A tilting plate turns by hand, 30° each way, on two hardened shoulder screws 9.98 mm in diameter, with about 80 N on each. Each needs a bearing in an aluminium stand, which has a 14 mm hole 13 mm deep. Between the stand and the turning part is a gap of 1.6 mm. A friction washer of that thickness fills it, with an 18.2 mm hole that has to be kept centred, and it must take all the axial load. The pivot gets no regular oil, and 60 bearings a year are wanted.

The motion is slow and seldom, so a plain bush will do. Pressure is 80 / (10 × 13.2) = 0.6 MPa, which phosphor bronze carries with the grease it gets at assembly. That is a thin film in the bore only, with any excess wiped off, because grease on the friction washer would make it slip. I turn and ream it from bar in one chucking, so bore and outside run true.

The outside is 14.04 mm, a press fit in the 14 mm hole, with a 0.5 mm chamfer to start it. It is 12 mm long, so it ends 1 mm inside the hole. The bore is 10.06 mm. That gives 0.08 mm of play, enough to stay free if pressing closes it slightly.

The flange does a second job. At 18 mm across it centres the friction washer, and at 1.2 mm thick it stays 0.4 mm below the washer's face, so it never takes the axial load.

CAD program (CadQuery, mm):

```python
"""Bush."""

import cadquery as cq

LEAD_IN = 0.5  # chamfer outside, at the end that is pressed in
BUSH_BORE = 10.06
BUSH_D = 14
BUSH_L = 12
BUSH_FLANGE = (18, 1.2)

BUSH_PRESS = 0.04

bore, r = BUSH_BORE / 2, (BUSH_D + BUSH_PRESS) / 2

result = (
    cq.Workplane("XZ")
    .polyline([
        (bore, -BUSH_FLANGE[1]),
        (BUSH_FLANGE[0] / 2, -BUSH_FLANGE[1]),
        (BUSH_FLANGE[0] / 2, 0),
        (r, 0),
        (r, BUSH_L - LEAD_IN),
        (r - LEAD_IN, BUSH_L),
        (bore, BUSH_L),
    ])
    .close()
    .revolve(360, (0, 0, 0), (0, 1, 0))
)
```
